Each corner of a 580 kg floor-standing machine needs a piece under its frame that takes both a levelling foot and a castor. Measured from the frame's outer corner, the leg covers 50 by 50 mm and a 50 mm wide rail runs on along y; both are steel tube with their undersides level. The foot has an M16 stem on the leg's centre, at (25, 25). The castor's four M8 screws lie 52 mm apart in x and 72 mm in y, centred on (88, 205), and its wheel can swivel 20 mm off centre. With one corner of the machine unloaded, two opposite corners share its weight, and the piece carries 2.8 kN through either support. Indoor use; 160 a year.

The foot sits under the leg, but the castor hangs beside the rail, so this is a plate in bending. With the wheel swivelled outward the lever from the rail's edge is 88 + 20 - 50 = 58 mm, and the moment 162 N m. Over only the 92 mm length of the castor's own plate, 16 mm of S235 sees 162,000 / (92 x 16² / 6) = 41 MPa.

Strength would allow less. The thickness comes from the M16 thread, which gets one full diameter of engagement and needs no welded nut.

The outline, 130 x 260 mm, leaves 16 mm beyond the centres of the outer castor holes in x and 19 mm in y. It is cut from plate, tapped for all five screws and welded to leg and rail. The corners are rounded to 5 mm.

CAD program (build123d, mm):

```python
"""Corner plate."""

from build123d import *

EZ = Vector(0, 0, 1)
CUT = Mode.SUBTRACT


def pm(half, about=0):
    """The pair of values on either side of a middle."""
    return (about - half, about + half)


def grid(xs, ys, zs):
    """Every point that the given values make."""
    xs, ys, zs = (v if hasattr(v, "__iter__") else (v,) for v in (xs, ys, zs))
    return [(x, y, z) for x in xs for y in ys for z in zs]


def shifted(points, x=0, y=0, z=0):
    return [(p[0] + x, p[1] + y, p[2] + z) for p in points]


TUBE = 50
CORNER_PLATE = (130, 260, 16)
CASTOR_AT = (88, 205)
CASTOR_HOLES = grid(pm(26), pm(36), 0)


def aim(at, way):
    """The place at a point whose z points along way."""
    return Plane(origin=at, z_dir=way).location


def slab(x, y, z, radius, mode=Mode.ADD):
    """A box whose upright edges are rounded."""
    with BuildSketch(Plane.XY.offset(z[0])) as outline:
        with Locations((sum(x) / 2, sum(y) / 2)):
            RectangleRounded(x[1] - x[0], y[1] - y[0], radius)
    extrude(outline.sketch, z[1] - z[0], mode=mode)


def boss(points, way, d, length, mode=Mode.ADD):
    with Locations(*[aim(p, way) for p in points]):
        Cylinder(d / 2, length, align=(Align.CENTER, Align.CENTER, Align.MIN), mode=mode)


def drill(points, way, d, depth):
    boss(points, way, d, depth, CUT)


w, length, t = CORNER_PLATE
with BuildPart() as plate:
    slab((0, w), (0, length), pm(t / 2), 5)
    drill([(TUBE / 2, TUBE / 2, t / 2)], -EZ, 16, t)
    drill(shifted(CASTOR_HOLES, *CASTOR_AT, t / 2), -EZ, 8, t)

result = plate.part
```
